- Head of a motion platform's leg: it takes a pinned joint eye at one end and swivels on the rod's spindle at the other.
- Datum: pin axis, z down the leg.
- Eye: 15 mm thick, 34 mm wide, 17 mm over its thrust flanges. Its stem leaves sideways, square to the leg; the leg leans up to 29° toward it and 44° away.
- A fixed block begins 40 mm along that stem.
- Pin: Ø11.98, 36 mm under its head, with two notches 13.3 mm either side of the middle, 5.2 mm wide and 0.8 mm deep. It must stay put.
- Spindle bearings: Ø28 outside, from z 53 to 69. Their nut, Ø22, and the spindle's tip reach up to z 44.
- A 36 mm square cover with a spigot, Ø27.8 and 1.3 mm long, holds the bearings from below, with four M4 screws on a 26.5 mm square.
- Load: 3.8 kN, push or pull. Six per platform, 360 a year.

The length follows from what lies between pin and foot. At 29° of lean the eye's edge reaches about 29 mm into the fork, and the slot's round end costs 4 mm more, so the slot runs to z 36. The spindle's tip needs a Ø23.5 cavity up to z 43. A 7 mm web stays between them, and the foot lies at z 70.

C45 bar is milled to 36 mm square, which matches the cover and leaves 2.7 mm of steel either side of each M4 thread. The slot is 17.3 mm wide, leaving ears of 9.35 mm. At the pin hole, less the set screw holes, they carry 3.8 kN at about 12 MPa.

M5 threads enter the ears from one side, in line with the pin's notches. Their set screws lock the pin against sliding and turning.

The Ø28 bearing seat is 17 mm deep, so the outer ring lies 1 mm inside the foot, within the cover's reach. The top corners are chamfered by 12 mm.

CAD program (FreeCAD, mm):

```python
"""Rod fork. The pin's middle is the origin; z runs up the leg here, so the foot lies at z = -70. The foot holds the swivel's bearings."""

import FreeCAD as App
import Part
from FreeCAD import Vector

PITCH = {3: 0.5, 4: 0.7, 5: 0.8, 6: 1.0, 10: 1.5}
TAP_DRILL = {4: 3.3, 5: 4.2, 6: 5.0, 10: 8.5}
LEAD_IN = 0.5
EYE_W = 15
PIN_BORE = 12
BUSH_FLANGE_T = 1
FORK_W, SLOT_W = 36, EYE_W + 2 * BUSH_FLANGE_T + 0.3
EAR_MID = (FORK_W + SLOT_W) / 4
FORK_L, FORK_TOP, FORK_SHOULDER, FORK_SLOT_END, FORK_SLOT_CHAMFER = 70, 16, 4, 36, 0.8
FORK_SET_M = 5
SCREW_BEARING = (12, 28, 8)  # 7001, the swivel's: bore, outside, width
PAIR_L = 2 * SCREW_BEARING[2]
ABUTMENT_D = 23.5
SWIVEL_SPIGOT, SWIVEL_X, SWIVEL_M, SWIVEL_TAP = 1.3, 13.25, 4, 10
SWIVEL_NIP = 0.3  # the cover stands off the fork, so that it clamps the outer rings whatever their width
SWIVEL_SEAT = PAIR_L + SWIVEL_SPIGOT - SWIVEL_NIP
SWIVEL_ROOM = 27
C = LEAD_IN
X_AXIS = Vector(1, 0, 0)


def turned(*points):
    """A solid of revolution about z, from its (diameter, z) corners."""
    corners = [Vector(d / 2, 0, z) for d, z in points]
    section = Part.Face(Part.makePolygon(corners + corners[:1]))
    return section.revolve(Vector(0, 0, 0), Vector(0, 0, 1), 360)


def drill_depth(m, thread_depth):
    return thread_depth + 3 * PITCH[m]


def tapped(m, depth):
    """A blind tapped hole, down from z = 0, with the drill's point."""
    d, deep = TAP_DRILL[m], drill_depth(m, depth)
    return turned((0, 0), (m, 0), (m, -depth), (d, -depth), (d, -deep), (0, -deep - 0.3 * d))


def seat(d, depth, through=False):
    """A bore with a lead-in, down from z = 0; a through bore has one at each end."""
    far = [(d, -depth + C), (d + 2 * C, -depth)] if through else [(d, -depth)]
    return turned((0, 0), (d + 2 * C, 0), (d, -C), *far, (0, -depth))


def four(x, y):
    return [(x, y), (-x, y), (-x, -y), (x, -y)]


def slot_wire(x, width):
    """The slot's outline across x, with a round lower end; its top lies clear above the fork."""
    r, z = width / 2, SLOT_W / 2 - FORK_SLOT_END
    end = Part.Arc(Vector(x, -r, z), Vector(x, 0, z - r), Vector(x, r, z)).toShape()
    sides = Part.makePolygon([
        Vector(x, r, z),
        Vector(x, r, FORK_SLOT_END),
        Vector(x, -r, FORK_SLOT_END),
        Vector(x, -r, z),
    ])
    return Part.Wire([end] + sides.Edges)


half = FORK_W / 2
top_half = half - (FORK_TOP - FORK_SHOULDER)
side = Part.makePolygon([
    Vector(-half, -half, -FORK_L),
    Vector(half, -half, -FORK_L),
    Vector(half, -half, FORK_SHOULDER),
    Vector(top_half, -half, FORK_TOP),
    Vector(-top_half, -half, FORK_TOP),
    Vector(-half, -half, FORK_SHOULDER),
    Vector(-half, -half, -FORK_L),
])
fork = Part.Face(side).extrude(Vector(0, FORK_W, 0))

# slot, with its edges chamfered on both sides
fork = fork.cut(Part.Face(slot_wire(-FORK_W, SLOT_W)).extrude(Vector(2 * FORK_W, 0, 0)))
for s in (1, -1):
    outer = slot_wire(s * half, SLOT_W + 2 * FORK_SLOT_CHAMFER)
    inner = slot_wire(s * (half - 2 * FORK_SLOT_CHAMFER), SLOT_W - 2 * FORK_SLOT_CHAMFER)
    fork = fork.cut(Part.makeLoft([outer, inner], True, True))

# pin bore
pin_bore = seat(PIN_BORE, FORK_W, through=True)
pin_bore.rotate(Vector(0, 0, 0), X_AXIS, 90)
pin_bore.translate(Vector(0, -half, 0))
fork = fork.cut(pin_bore)

# set screws, from one side into the pin bore
for y in (EAR_MID, -EAR_MID):
    fork = fork.cut(Part.makeCylinder(FORK_SET_M / 2, FORK_W, Vector(0, y, 0), X_AXIS))

# foot: bearing seat, room above it and the cover's screws
foot = App.Placement(Vector(0, 0, -FORK_L), App.Rotation(X_AXIS, 180))
fork = fork.cut(seat(SCREW_BEARING[1], SWIVEL_SEAT).transformed(foot.toMatrix()))
fork = fork.cut(Part.makeCylinder(ABUTMENT_D / 2, SWIVEL_ROOM, Vector(0, 0, -FORK_L)))
for x, y in four(SWIVEL_X, SWIVEL_X):
    hole = tapped(SWIVEL_M, SWIVEL_TAP).transformed(foot.toMatrix())
    hole.translate(Vector(x, y, 0))
    fork = fork.cut(hole)

result = fork
Part.show(result)
```
